Each wheel of a site robot hangs in a fork that is steered through ±135°. This part turns the fork and links it to its bearing. Heights are from the fork's top face, on the steering axis.

- Pinion: 20 teeth, module 2, 20°, 95 mm away, with its teeth from 7 to 23 mm up.
- Bearing: the inner ring has a 55 mm bore, its underside 27 mm up, and eight M5 threads on a 65 mm circle. The fixed outer ring starts at 85 mm diameter.
- The fork has matching screw holes and a 40 mm opening, through which the wheel's cable passes.
- A fixed guard leaves an 84 mm opening from 2 to 4.5 mm up, and 80 mm of radius above it.
- Torque is 80 N m rated, 180 N m peak.
- Some plaster dust gets in.
- 400 a year.

With a 20-tooth pinion at 95 mm, module 2 leaves 75 teeth. At 180 N m the tooth force is 180 / 0.075 = 2,400 N. Over the 15 mm that mesh, this bends a tooth with about 185 MPa, so the gear is C45, turned, hobbed and induction-hardened. The teeth are 16 mm wide and 0.15 mm thinner than nominal for backlash.

An 80 mm hub passes the guard's opening with 2 mm all round and stays inside the bearing's fixed ring. It is 27 mm long, so it fills the space between fork and bearing. Eight 5.5 mm holes let one set of screws clamp fork, gear and ring together.

A 54.95 mm pilot, 5 mm high, enters the ring's bore and keeps the teeth concentric with the steering axis. The 40 mm bore carries on the fork's opening for the cable.

The part in build123d (millimetres):

```python
"""Steering gear. Its z = 0 is the underside of the teeth, 6 mm above the fork's top face; FORK_TOP, GEAR_LOW and PLATE_LOW are heights above the floor."""

import math
from functools import cache
from types import SimpleNamespace
from build123d import *

FORK_TOP = 260
GEAR_LOW = 266
MODULE = 2
GEAR_TEETH = 75
FACE_WIDTH = 16
BACKLASH = 0.15
SLEW = SimpleNamespace(bore=55, split=85, d=120, width=15, inner_pcd=65, outer_pcd=105, screws=8, counterbore=5.4, seat=2)
PLATE_LOW = 300
SLIP = 0.05
CLEARANCE = {3: 3.4, 4: 4.5, 5: 5.5, 6: 6.6, 8: 9, 10: 11}
X, Y, Z = Vector(1, 0, 0), Vector(0, 1, 0), Vector(0, 0, 1)
CUT = Mode.SUBTRACT
ON_BASE = (Align.CENTER, Align.CENTER, Align.MIN)


def polar(radius, angle):
    return radius * math.cos(math.radians(angle)), radius * math.sin(math.radians(angle))


def at(x, y, z, way=Z, across=None):
    """A place whose z looks along way: out of a face, for holes and screws."""
    return Location(Plane((x, y, z), x_dir=across, z_dir=way))


def bolt_circle(d, count, z, way=Z, start=0):
    return [at(*polar(d / 2, start + k * 360 / count), z, way) for k in range(count)]


def sunk_by(places, depth):
    return [place * Pos(0, 0, -depth) for place in places]


def outline(corners):
    """A sketch through corners (u, v); a third number rounds the corner, or chamfers it if negative."""
    points, runs = [Vector(c[0], c[1]) for c in corners], []
    for k, (p, corner) in enumerate(zip(points, corners)):
        size = corner[2] if len(corner) > 2 else 0
        a, b = (points[k - 1] - p).normalized(), (points[(k + 1) % len(points)] - p).normalized()
        half = math.radians(a.get_angle(b)) / 2
        leg = size / math.tan(half) if size > 0 else -size
        runs.append((p + a * leg, p + (a + b).normalized() * (size / math.sin(half) - size) if size > 0 else None, p + b * leg))
    with BuildSketch() as sketch:
        with BuildLine():
            for (start, middle, end), following in zip(runs, runs[1:] + runs[:1]):
                if middle is not None:
                    ThreePointArc(start, middle, end)
                elif (end - start).length > 1e-6:
                    Line(start, end)
                if (following[0] - end).length > 1e-6:
                    Line(end, following[0])
        make_face()
    return sketch.sketch


def pad(sketch, axis, start, end, mode=Mode.ADD):
    """Extrudes a sketch drawn in (y, z), (x, z) or (x, y) along X, Y or Z."""
    plane = Plane.YZ if axis is X else Plane.XZ if axis is Y else Plane.XY
    extrude(Location(axis * start) * plane.location * sketch, end - start, dir=axis, mode=mode)


def turned(profile, mode=Mode.ADD):
    """Revolves corners (radius, z) about z."""
    revolve(Plane.XZ * outline(profile), Axis.Z, mode=mode)


def studs(places, d, length, mode=Mode.ADD):
    with Locations(*places):
        Cylinder(d / 2, length, align=ON_BASE, mode=mode)


def holes(places, d, depth):
    studs(sunk_by(places, depth), d, depth, CUT)


def gear_outline(teeth, bore):
    """A rim with involute teeth of 20 degrees, the first centred on +x."""
    pitch_r, alpha = MODULE * teeth / 2, math.radians(20)
    base, root, tip = pitch_r * math.cos(alpha), pitch_r - 1.25 * MODULE, pitch_r + MODULE
    involute = lambda a: math.tan(a) - a
    half = lambda r: math.degrees((math.pi * MODULE / 2 - BACKLASH) / (2 * pitch_r) + involute(alpha) - involute(math.acos(min(base / r, 1))))
    radii, edges = [root + (tip - root) * k / 6 for k in range(7)], []
    for a in (k * 360 / teeth for k in range(teeth)):
        rising, falling = ([Vector(*polar(r, a + s * half(r))) for r in radii] for s in (-1, 1))
        edges += [Edge.make_spline(rising), Edge.make_three_point_arc(rising[-1], polar(tip, a), falling[-1]), Edge.make_spline(falling[::-1]),
                  Edge.make_three_point_arc(falling[0], polar(root, a + 180 / teeth), polar(root, a + 360 / teeth - half(root)))]
    return Face(Wire(edges), [Wire.make_circle(bore / 2)])


SLEW_LOW = PLATE_LOW + SLEW.seat - SLEW.width


def slew_screws(outer, z):
    return bolt_circle(SLEW.outer_pcd if outer else SLEW.inner_pcd, SLEW.screws, z, -Z, 180 / SLEW.screws)


def steering_gear_blank():
    low, seat, tip, pilot = FORK_TOP - GEAR_LOW, SLEW_LOW - GEAR_LOW, MODULE * (GEAR_TEETH + 2) / 2, (SLEW.bore - SLIP) / 2
    return [(20, low, -1), (40, low, -0.5), (40, 0), (tip, 0), (tip, FACE_WIDTH), (40, FACE_WIDTH), (40, seat), (pilot, seat), (pilot, seat + 5, -0.5), (20, seat + 5, -1)]


@cache
def make_steering_gear():
    with BuildPart() as gear:
        turned([(min(r, 50), *rest) for r, *rest in steering_gear_blank()])
        holes(slew_screws(False, FORK_TOP - GEAR_LOW), CLEARANCE[5], SLEW_LOW - FORK_TOP)
        pad(gear_outline(GEAR_TEETH, 90), Z, 0, FACE_WIDTH)
    return gear.part


result = make_steering_gear()
```
